- Keeps rain and spray out where a drone's arm passes through the wall of its electronics cover.
- Datum: the arm's axis, 23 above the deck.
- Inside it is a metal sleeve, 42 in diameter, already fixed when this part goes on. It can only be fitted from above.
- Along one side of the sleeve, level with the axis, runs a flat rib, 14.4 high, its face 21.2 from the axis. A saw slit, 1.6 wide, runs outward along the rib from 10 from the sleeve's inner end.
- Around it is the cover's arch: a round top 46 wide with straight sides down to the deck. The cover is lowered on last and must come off for service.
- The cover's thin wall leans and varies a little. It crosses the sleeve between 8 and 17 from the sleeve's inner end.
- On the deck lies a soft strip, 3 thick, on which this part stands.
- Yearly need: 1,200.

The gap between sleeve and arch is 2 mm round the sleeve's upper half, except at the rib's upper edge, where it is 0.6 mm. I fill it with foam 2.8 mm thick, so the arch squeezes it by 0.8 mm: enough to close the gap, and little enough for the cover to slide down over it. At the rib's edge the squeeze is 2.2 mm, so the cover needs a firmer push there.

The part is a horseshoe. Its feet stand on the soft strip, whose top is 20 mm below the axis. The sleeve meets the top of the strip only over the middle 12.8 mm. With an opening of 24 mm between the feet, a wedge 5.6 mm wide and up to 2.8 mm high would stay open to rain and spray on each side. So the opening is 13 mm, and the feet reach in under the sleeve to where it meets the strip. They end 20.8 mm below the axis and press on the strip by 0.8 mm. If they ended level with its top, their tips would be only 0.03 mm thick and would tear; now they are 0.8 mm thick. The foam spreads over the 42 mm sleeve as it is pushed on from above, and the tips are then tucked in under the sleeve with a blunt blade.

It is 12 mm thick along the arm. Placed from 6 to 18 mm on the sleeve, it covers the whole band in which the leaning wall can cross. It is glued to the sleeve, and its inner 4 mm lie on whole metal and close the end of the saw slit. The shape is flat with straight edges, so it is laser cut from a 12 mm foam sheet and needs no tool.

CAD program (CadQuery, mm):

```python
"""Root seal. A horseshoe over the root's sleeve, y up; its feet press on the body seal and reach in under the sleeve."""

import cadquery as cq

ROOT_H = 46
SLEEVE_D = 42
ARCH_W = 46
SEAL_T = 3
COLLAR_T = 12
COLLAR_SQUEEZE = 0.8  # against the arch, and of the feet on the body seal
FOOT_GAP = 13  # the sleeve meets the top of the body seal over 12.8

half, foot = ARCH_W / 2 + COLLAR_SQUEEZE, ROOT_H / 2 - SEAL_T + COLLAR_SQUEEZE

sleeve = cq.Workplane("XY").circle(SLEEVE_D / 2).extrude(COLLAR_T)
gap = cq.Workplane("XY").center(0, -foot / 2).rect(FOOT_GAP, foot).extrude(COLLAR_T)

result = (
    cq.Workplane("XY")
    .moveTo(-half, -foot)
    .lineTo(half, -foot)
    .lineTo(half, 0)
    .threePointArc((0, half), (-half, 0))
    .close()
    .extrude(COLLAR_T)
    .cut(sleeve.union(gap))
)
```
